- Holds a steering servo down on the floor of a model car. Datum: the floor, middle of the servo's length; mm.
- Servo case, lying on the floor: 29 long, 13.8 high. A stretch 13 wide is free for the bracket, behind two lugs that stick out at the case's ends.
- Floor: four 2.1 holes on 33 x 5.5, and two 1.4 thread-forming screws from below, 34.2 apart on the centre line.
- Room: 19 high, 47 long.
- Loads at stall: 0.15 N m about the servo's shaft, and 10 N sideways at the horn, 17 from the bracket's middle.
- Dust, no water.
- One per servo, 200,000 a year.

The loads are small: 0.15 N m over a 29 mm case lifts one end with 5 N. An ABS bridge on two legs is enough, moulded along the legs so that no slide is needed.

The opening is 29.1 mm at the bridge and 13.9 mm high, 0.1 mm over the case each way. Draft widens it to 29.4 mm at the feet. So the case is guided and not clamped, and can swing slightly. The legs are 7.8 mm wide, which gives them some length to resist the horn's pull: 10 x (17 + 3.9) / 7.8 = 27 N at the edge nearest the horn.

Four 2 mm pegs locate the feet in the floor. A groove down the inside of each leg leaves 2.7 mm of plastic at the foot, with the 1.1 mm screw pilot in its middle. The bridge is 1.7 mm thick. Four ribs stiffen it along its span and bring the height to 16.4 mm.

The part in CadQuery (millimetres):

```python
"""Bracket."""

from math import radians, tan
import cadquery as cq

CASE_L = 29
CASE_T = 13.8
DRAFT = 0.6
SMALL_LEAD_IN = 0.15
EDGE_R = 0.3
BRACKET_PLAY = 0.1  # over the case's length, and under the bridge
BRACKET_OPENING, BRACKET_LEG_H = CASE_L + BRACKET_PLAY, CASE_T + BRACKET_PLAY
BRACKET_LEG_T, BRACKET_W, BRIDGE_T = 3.9, 7.8, 1.7
BRACKET_L = BRACKET_OPENING + 2 * BRACKET_LEG_T
BRACKET_CORNER_R, BRACKET_EDGE_R, BRACKET_INSIDE_R = 1.6, 0.5, 0.5
GROOVE_W, GROOVE_DEPTH = 3.2, 1.2
BRACKET_PILOT_D, BRACKET_PILOT_DEPTH = 1.1, 4  # for the car's two 1.4 mm thread-forming screws
BRACKET_RIBS, BRACKET_RIB_T, BRACKET_RIB_H, BRACKET_RIB_RAMP = 4, 0.95, 0.8, 6.5
BRACKET_PEG_D, BRACKET_PEG_L = 2, 1.2


def lean(height):
    """How far a drafted wall moves in over that height."""
    return height * tan(radians(DRAFT))


top, rib_end = BRACKET_LEG_H + BRIDGE_T, BRACKET_L / 2 - BRACKET_EDGE_R - EDGE_R
bracket = (
    cq.Workplane("XY")
    .rect(BRACKET_L, BRACKET_W)
    .extrude(top, taper=DRAFT)
    .faces(">Z")
    .edges("|Y")
    .fillet(BRACKET_CORNER_R)
    .edges()
    .filter(lambda e: e.Center().z > 1 and abs(e.Center().y) > 1)
    .fillet(BRACKET_EDGE_R)
)

half_top = BRACKET_OPENING / 2
half_base = half_top + lean(BRACKET_LEG_H)
opening = (
    cq.Workplane("XZ")
    .polyline([(-half_base, 0), (half_base, 0), (half_top, BRACKET_LEG_H), (-half_top, BRACKET_LEG_H)])
    .close()
    .extrude(BRACKET_W, both=True)
    .faces(">Z")
    .edges("|Y")
    .fillet(BRACKET_INSIDE_R)
)
# a groove down the inside of each leg
groove = (
    cq.Workplane("XY")
    .rect(BRACKET_OPENING + 2 * GROOVE_DEPTH, GROOVE_W)
    .extrude(BRACKET_LEG_H, taper=DRAFT)
)
bracket = bracket.cut(opening).cut(groove)

# Ribs along the bridge, running out toward the corners
spread = BRACKET_W - 2 * lean(top) - BRACKET_RIB_T - BRACKET_EDGE_R
rib = (
    cq.Workplane("XZ")
    .polyline([
        (-rib_end, top - BRACKET_EDGE_R),
        (rib_end, top - BRACKET_EDGE_R),
        (rib_end - BRACKET_RIB_RAMP, top + BRACKET_RIB_H),
        (BRACKET_RIB_RAMP - rib_end, top + BRACKET_RIB_H),
    ])
    .close()
    .extrude(BRACKET_RIB_T / 2, both=True)
    .edges()
    .filter(lambda e: e.Center().z > top and e.Length() > 2)
    .fillet(EDGE_R)
)
for k in range(BRACKET_RIBS):
    bracket = bracket.union(rib.translate((0, spread * (k / (BRACKET_RIBS - 1) - 0.5), 0)))

pegs = (
    cq.Workplane("XY")
    .rarray(BRACKET_L - BRACKET_LEG_T, (BRACKET_W + GROOVE_W) / 2, 2, 2)
    .circle(BRACKET_PEG_D / 2)
    .extrude(-BRACKET_PEG_L)
    .faces("<Z")
    .edges()
    .chamfer(EDGE_R)
)
bracket = bracket.union(pegs)

# screw pilots
pilot = (
    cq.Workplane("XZ")
    .polyline([
        (0, 0),
        (BRACKET_PILOT_D / 2 + SMALL_LEAD_IN, 0),
        (BRACKET_PILOT_D / 2, SMALL_LEAD_IN),
        (BRACKET_PILOT_D / 2, BRACKET_PILOT_DEPTH),
        (0, BRACKET_PILOT_DEPTH),
    ])
    .close()
    .revolve(360, (0, 0), (0, 1))
)
pilot_x = (BRACKET_L - BRACKET_LEG_T + GROOVE_DEPTH) / 2
for x in (-pilot_x, pilot_x):
    bracket = bracket.cut(pilot.translate((x, 0, 0)))

result = bracket
```
